One of two upright side members of a four-wheeled robot's chassis, 100 mm apart inside.

- Datum: floor, midway between the axles; (y to the rear, z up), in mm.
- Gearbox between the members: M3-size screws at (0, 92), (±20, 122).
- Shock absorbers: an M3 bolt at (±147, 174), loaded 15 mm outside the plate, 160 N in a hard landing.
- Cross members: M3 screws at (-154.5, 163), (-143.5, 163), (189.5, 166), (200.5, 166).
- Lower suspension links: spacers with a 5.02 mm spigot pressed in at (±32, 78).
- Screwed on from outside, no access behind: nose at (-172, 161), (-192, 161); battery tray at (±45, 134), all M3.
- Battery leads cross near (76, 132) in a grommet for a 16 mm hole.
- Room: at full travel the steering gear rises to z = 151 where y is beyond ±145. An equipment box begins at z = 186.
- Indoors; 4 a year.

All these points lie in one plane, so a flat plate joins them without a single bend, and the same plate serves left and right. I laser-cut it from 3 mm 6061-T6, then drill, tap and ream.

The thickness comes from the threads: nose and tray have no room for nuts, and 3 mm gives M3 six turns. Strength is not the limit. From y = ±114 to ±158 the plate is 29 mm high, from 153 to 182, to stay above the steering gear. The shock's overhang bends it most: 160 x 15 / 45 = 53 MPa over a 30 mm strip.

In the middle it reaches down to z = 70 to hold the lower links, with sloping edges between. Four windows take out metal between the screw points. The link holes are reamed to 5 mm for a press fit, since play there would let the axle steer itself. The plain screw holes are 3.4 mm.

The part in build123d (millimetres):

```python
"""Frame plate."""

from build123d import *

SIDES = (1, -1)
CUT = Mode.SUBTRACT
CLEAR = {2: 2.4, 2.5: 2.9, 3: 3.4, 4: 4.5}  # clearance holes, ISO 273
STOUT_T = 3
WHEELBASE = 330
TYRE_R = 78
LOWER_EYE = Vector(44, 29, -4)
SHOCK_EYE = Vector(79, 18, -7.5)
CASE_MOUNTS = [(0, 92), (-20, 122), (20, 122)]
FRAME_T = 3
AXLE = Vector(0, -WHEELBASE / 2, TYRE_R)
LOWER_PIVOT = Vector(LOWER_EYE.X, -32, 78)
SHOCK_TOP = Vector(68, AXLE.Y + SHOCK_EYE.Y, 174)
MEMBER_H = 10
MEMBER_TOP = 168
MEMBER_Y = (-149, 195)
MEMBER_SCREW = 5.5
MEMBERS = [(y, MEMBER_TOP - MEMBER_H / 2 + rise) for y, rise in zip(MEMBER_Y, (0, STOUT_T))]  # the front one also carries the scanner's shelf
NOSE_SCREWS = [(-172, 161), (-192, 161)]
TRAY_SCREWS = [(-45, 134), (45, 134)]
FRAME_GROMMET = (76, 132)  # for the battery leads
GROMMET_D = 16


def pierced(holes, t, z=0):
    """Round holes (x, y, diameter) through a sheet that lies on z."""
    with BuildSketch(Plane.XY.offset(z)) as pattern:
        for x, y, d in holes:
            with Locations((x, y)):
                Circle(d / 2)
    extrude(pattern.sketch, t, mode=CUT)


SPACER_SEAT = 5  # reamed in the frame plate
FRAME_TAPS = NOSE_SCREWS + TRAY_SCREWS

with BuildPart() as plate:  # x is the robot's y, y its height
    with BuildSketch() as side:
        Polygon((-200, 153), (-114, 153), (-42, 70), (42, 70), (114, 153), (208, 153), (208, 171), (170, 171), (158, 182),
                (-158, 182), (-170, 170), (-200, 170), align=None)
        for s in SIDES:  # windows
            Polygon(*[(s * y, z) for y, z in ((12, 146), (58, 146), (86, 170), (12, 170))][::s], align=None, mode=CUT)
            Polygon(*[(s * y, z) for y, z in ((14, 88), (38, 88), (58, 112), (14, 112))][::s], align=None, mode=CUT)
        fillet(side.vertices(), 4)
    extrude(amount=FRAME_T)
    screws = CASE_MOUNTS + [(s * SHOCK_TOP.Y, SHOCK_TOP.Z) for s in SIDES]
    screws += [(y + s * MEMBER_SCREW, z) for y, z in MEMBERS for s in SIDES]
    pierced([(y, z, CLEAR[3]) for y, z in screws] + [(y, z, 3) for y, z in FRAME_TAPS], FRAME_T)
    pierced([(s * LOWER_PIVOT.Y, LOWER_PIVOT.Z, SPACER_SEAT) for s in SIDES] + [(*FRAME_GROMMET, GROMMET_D)], FRAME_T)

result = plate.part
```
